One end of a robot's brush roller needs a shaft that takes 4 N m at peak from a belt pulley. Count from the plane where the brush sleeves end. The roller is a 30 mm square tube with 2 mm walls, which stops 3 mm inside that plane; a 6 mm cross pin goes through it 14 mm inside. The sleeves have 30.2 mm square bores and slide over everything up to the plane. Outward follow a splash disc (0 to 6, bore 20.1), a lip seal for a 20 mm land (9 to 14), a 15 × 32 × 9 mm bearing (14.5 to 23.5), which must slide on and locate the roller, and a pulley (23.5 to 46.5, bore 10, 3 mm key), whose belt runs at 39 on a 14.3 mm radius. Water and dirt reach it daily; 200 a year.

Square inside the roller and round outside it, the stub starts as square bar of 303 stainless. The spigot is milled and the shaft turned.

The spigot is 25.8 mm square and 45 mm long. In the 26 mm tube that leaves 0.1 mm of glue all round, so the journal can be set true while the glue cures; the cross pin secures it. Its 6 mm hole must be drilled and reamed through tube and spigot together after curing: holes finished beforehand could stand 0.1 mm apart, and the pin would not enter. A 3 mm collar closes the tube. It is 30 mm square, so the sleeves still pass.

The 20 mm land serves disc and seal, and its end is the bearing's shoulder. The journal is 14.98 mm, a sliding fit, and stops 0.5 mm short of the bearing's face. The shaft's end also lies 0.5 mm inside the pulley. One M4 end screw therefore clamps pulley and bearing against the shoulder.

Belt pull is 4 / 0.0143 = 280 N. At the 10 mm step, 16 mm away, it gives about 46 MPa before belt preload.

CAD program (CadQuery, mm):

```python
"""Drive stub."""

import cadquery as cq

PITCH = {3: 0.5, 4: 0.7, 5: 0.8, 6: 1.0}
BEARINGS = {"6000": (10, 15.1, 26, 8), "6002": (15, 20.4, 32, 9), "6004": (20, 27, 42, 12)}  # bore, inner ring, outside, width
PULLEY_KEY = (3, 16, 1.8, 1.4)
LEAD_IN = 0.5
SLIP = 0.03
SERVICE_PLAY = 0.02  # greased journal, whose bearing comes off by hand with its plate when the brush is changed
PILOT_L = 4.5
SEAL_LAND = 20
END_SEAL_W = 4
BEARING_FLOOR = END_SEAL_W - PILOT_L
BEARING_FACE = BEARING_FLOOR + BEARINGS["6002"][3]  # how far a housed bearing stands off its plate
HEAD_Y = 600
END_T = 6
END_Y = HEAD_Y - END_T
CORE = 30
CORE_WALL = 2
CORE_Y = 571
BOND_LINE, COLLAR_T, SPIGOT_L, SPIGOT_BORE, CROSS_PIN, CROSS_PIN_AT = 0.1, 3, 45, (20, 22), 6, 14  # square spigots, bonded with both journals lying in line in V-blocks
SPIGOT = CORE - 2 * (CORE_WALL + BOND_LINE)
SPIGOT_END = -COLLAR_T - SPIGOT_L
PULLEY_W = 15
PULLEY_HUB = 8
PULLEY_BORE = 10
PULLEY_THREAD = 10
PULLEY_Y = END_Y - BEARING_FLOOR
PULLEY_L = PULLEY_HUB + PULLEY_W


def blind(d, depth):
    """A drilled hole from z = 0 down, with the drill's point."""
    return (
        cq.Workplane("XZ")
        .polyline([(0, 0), (d / 2, 0), (d / 2, -depth), (0, -depth - 0.3 * d)])
        .close()
        .revolve(360, (0, 0), (0, 1))
    )


def tapped(d, depth, pitch=None):
    """Blind threads; the core hole runs two pitches further."""
    pitch = pitch or PITCH[d]
    thread = cq.Workplane("XY").circle(d / 2).extrude(-depth)
    return thread.union(blind(round(d - pitch, 1), depth + 2 * pitch))


def keyseat(key, d, z):
    width, length, depth, _ = key
    return (
        cq.Workplane("YZ", origin=(d / 2 - depth, 0, z))
        .slot2D(length, width, 90)
        .extrude(width)
    )


DRIVE_BORE = BEARINGS["6002"][0]
FREE_JOURNAL = DRIVE_BORE - SERVICE_PLAY
STUB_SHOULDER, STUB_JOURNAL = END_Y - BEARING_FACE - CORE_Y, END_Y - CORE_Y
STUB_PULLEY = PULLEY_Y - CORE_Y
STUB_END = STUB_PULLEY + PULLEY_L - 0.5  # short of the pulley's face, so that the end screw clamps


def stub(shoulder):
    """z = 0 is the outer face of the collar, which shuts the roller tube."""
    spigot = (
        cq.Workplane("XY")
        .rect(SPIGOT, SPIGOT)
        .extrude(SPIGOT_END)
        .edges("|Z")
        .fillet(1)
        .faces("<Z")
        .edges()
        .chamfer(LEAD_IN)
        .cut(blind(*SPIGOT_BORE).rotate((0, 0, 0), (1, 0, 0), 180).translate((0, 0, SPIGOT_END)))
    )
    collar = cq.Workplane("XY").rect(CORE, CORE).extrude(-COLLAR_T)
    journals = (
        cq.Workplane("XY")
        .circle(SEAL_LAND / 2)
        .extrude(shoulder)
        .faces(">Z")
        .edges()
        .chamfer(LEAD_IN)
        .faces(">Z")
        .workplane()
        .circle(FREE_JOURNAL / 2)
        .extrude(STUB_JOURNAL - shoulder)
        .faces(">Z")
        .edges()
        .chamfer(LEAD_IN)
    )
    cross_pin = (
        cq.Workplane("YZ", origin=(0, 0, -CROSS_PIN_AT))
        .circle(CROSS_PIN / 2)
        .extrude(CORE, both=True)
    )
    return spigot.union(collar).union(journals).cut(cross_pin)


d = PULLEY_BORE - SLIP
shaft = (
    stub(STUB_SHOULDER)
    .union(cq.Workplane("XY", origin=(0, 0, STUB_JOURNAL)).circle(d / 2).extrude(STUB_END - STUB_JOURNAL))
    .faces(">Z")
    .edges()
    .chamfer(0.4)
    .cut(keyseat(PULLEY_KEY, PULLEY_BORE, STUB_PULLEY + PULLEY_L / 2))
    .cut(tapped(4, PULLEY_THREAD).translate((0, 0, STUB_END)))
)

result = shaft
```
